A magnetic gripper hangs from its arm by this top block, which also closes its 8 bar cylinder. With z measured from the gripping face, it sits on the 46 x 54 mm body at z 85.3, reaches z 99, enters a 41.5 mm seat that runs down to z 77.3, and stops the piston at z 79 with up to 942 N. The arm uses either a 3/8-18 NPT thread on the top axis, 15 mm deep, or an M8 thread 12 deep on the +x side at z 90 between two 6 mm dowels at y ±15, 10 deep; 548 N may pull on it. M5 tie screws pass at (18, -22) and (-18, 22), a 3 mm dowel stands at (-18, -19.5), and the body's switch slots, radius 1.8 mm at (±9.59, -23.41) and 6.5 x 3.2 mm with the middle of their inner side at (±9, 22), must stay open upward. Yearly need: 800.

The plate between z 85.3 and z 99 is 13.7 mm thick, less than the pipe thread needs. I let a spigot 6.3 mm long do three jobs: it closes the cylinder, stops the piston and keeps the thread's hole blind, with 2.7 mm left under its 17.3 mm deep bore.

The spigot is 41.44 mm, a close fit in its seat. Its groove has a 39.1 mm root, so a 1.5 mm O-ring is squeezed to 1.2 mm, or 20 %.

Features enter from the top, the underside and the side, so it is milled from 6061 block, and the taper thread is cut on a lathe. The tie screws' heads sink 5.2 mm, which leaves 8.5 mm under them. With the side mount fixed at z 90, only 0.7 mm of metal stays below the M8 thread just inside the side face. Further in, the spigot backs it.

The part in CadQuery (millimetres):

```python
"""Cap."""

from math import radians, tan
import cadquery as cq

M5_CLEAR = 5.5
M8_D, M8_DRILL = 8, 6.8
NPT38_D, NPT38_DRILL = 16.92, 14.94  # 3/8-18 NPT at the face, ASME B1.20.1: pitch diameter 15.93, flats within its limits
NPT_TAPER = 1 / 16  # on the diameter
DRILL_POINT = 0.5 / tan(radians(59))  # length of a 118 degree point for each mm of diameter
MOUTH = 0.3  # lead-in of holes and seats
EDGE = 0.2  # broken edges
WIDTH, DEPTH, HEIGHT, CORNER = 46, 54, 99, 2
CAP_Z = 85.3
C_X, C_Y, C_R, C_MOUTH, C_ANGLE = 9.59, -23.41, 1.8, 3, 22
T_X, T_Y, T_W, T_H, T_MOUTH = 9, 22, 6.5, 3.2, 5.2
NPT_DEPTH, NPT_BORED, NPT_MOUTH_D = 15, 17.3, 18.2
MOUNT_Z, MOUNT_DEPTH, MOUNT_DRILLED = 90, 12, 14
MOUNT_PIN_D, MOUNT_PIN_DEPTH, MOUNT_PIN_DRILL, MOUNT_PIN_Y = 6.02, 10, 5.8, 15  # for 6 m6 dowels, ISO 8734
TIE_X = 18
TIE_Y = 22
TIE_BORE_D = 9
TIE_BORE_DEPTH = 5.2
TIES = [(TIE_X, -TIE_Y), (-TIE_X, TIE_Y)]
CAP_DOWEL = (-TIE_X, -19.5)  # clocks the cap on its spigot
DOWEL_DRILL = 2.8
DOWEL_SLIP = 3.03
DOWEL_REAMED = 4.5
REAM_RUNOUT = 1  # the drill goes this much deeper than the reamer
ROOF_Z = 79
CAP_SEAT_D = 41.5
SPIGOT_PLAY, SPIGOT_EDGE = 0.06, 0.5
SPIGOT_D = CAP_SEAT_D - SPIGOT_PLAY
RING_GLAND = 1.2
RING_GROOVE_W = 2
CAP_RING_ROOT_D = CAP_SEAT_D - 2 * RING_GLAND
CAP_RING_Z = 82


def tapped(d, depth, drill, drilled, point=True, mouth=MOUTH):
    """Cutter for a drilled and tapped hole, from the origin down, with a 45 degree lead-in."""
    tip = drilled + (drill * DRILL_POINT if point else 0)
    return (
        cq.Workplane("XZ")
        .polyline(
            [
                (0, 0),
                (d / 2 + mouth, 0),
                (d / 2, -mouth),
                (d / 2, -depth),
                (drill / 2, -depth),
                (drill / 2, -drilled),
                (0, -tip),
            ]
        )
        .close()
        .revolve(360, (0, 0), (0, 1))
    )


def reamed(d, depth, drill):
    return tapped(d, depth, drill, depth + REAM_RUNOUT)


def sensor_slots():
    """The four slots, open to the outside."""
    t_slot = (
        cq.Workplane("XY")
        .moveTo(T_X, T_Y + T_H / 2)
        .rect(T_W, T_H)
        .extrude(HEIGHT)
        .moveTo(T_X, T_Y + T_H)
        .rect(T_MOUTH, 2 * T_H)
        .extrude(HEIGHT)
    )
    c_slot = (
        cq.Workplane("XY")
        .circle(C_R)
        .extrude(HEIGHT)
        .moveTo(0, -C_MOUTH)
        .rect(C_MOUTH, 2 * C_MOUTH)
        .extrude(HEIGHT)
        .rotate((0, 0, 0), (0, 0, 1), C_ANGLE)
        .translate((C_X, C_Y, 0))
    )
    return t_slot.union(c_slot).mirror("YZ", union=True)


cap = (
    cq.Workplane("XY", origin=(0, 0, CAP_Z))
    .rect(WIDTH, DEPTH)
    .extrude(HEIGHT - CAP_Z)
    .edges("|Z")
    .chamfer(CORNER)
    .faces("<Z or >Z")
    .edges()
    .chamfer(EDGE)
    .cut(sensor_slots())
)

# The spigot closes the cylinder and keeps the top mount blind
ring_groove = (
    cq.Workplane("XY", origin=(0, 0, CAP_RING_Z - RING_GROOVE_W / 2))
    .circle(CAP_SEAT_D / 2)
    .circle(CAP_RING_ROOT_D / 2)
    .extrude(RING_GROOVE_W)
)
spigot = (
    cq.Workplane("XY", origin=(0, 0, ROOF_Z))
    .circle(SPIGOT_D / 2)
    .extrude(CAP_Z - ROOF_Z)
    .faces("<Z")
    .edges()
    .chamfer(SPIGOT_EDGE)
    .cut(ring_groove)
)
cap = cap.union(spigot)

# Top mount, 3/8-18 NPT with its taper
for d, depth in ((NPT38_DRILL, NPT_BORED), (NPT38_D, NPT_DEPTH)):
    cap = cap.cut(
        cq.Solid.makeCone((d - depth * NPT_TAPER) / 2, d / 2, depth, cq.Vector(0, 0, HEIGHT - depth))
    )
mouth_depth = (NPT_MOUTH_D - NPT38_DRILL) / 2
cap = cap.cut(
    cq.Solid.makeCone(NPT38_DRILL / 2, NPT_MOUTH_D / 2, mouth_depth, cq.Vector(0, 0, HEIGHT - mouth_depth))
)

cap = (
    cap.faces(">Z")
    .workplane(origin=(0, 0, HEIGHT))
    .pushPoints(TIES)
    .cboreHole(M5_CLEAR, TIE_BORE_D, TIE_BORE_DEPTH)
)

# Side mount, M8 between two dowels
mount = tapped(M8_D, MOUNT_DEPTH, M8_DRILL, MOUNT_DRILLED, point=False, mouth=EDGE).rotate(
    (0, 0, 0), (0, 1, 0), 90
)
cap = cap.cut(mount.translate((WIDTH / 2, 0, MOUNT_Z)))
mount_pin = reamed(MOUNT_PIN_D, MOUNT_PIN_DEPTH, MOUNT_PIN_DRILL).rotate((0, 0, 0), (0, 1, 0), 90)
for y in (-MOUNT_PIN_Y, MOUNT_PIN_Y):
    cap = cap.cut(mount_pin.translate((WIDTH / 2, y, MOUNT_Z)))

dowel = reamed(DOWEL_SLIP, DOWEL_REAMED, DOWEL_DRILL).rotate((0, 0, 0), (1, 0, 0), 180)
cap = cap.cut(dowel.translate((*CAP_DOWEL, CAP_Z)))

result = cap
```
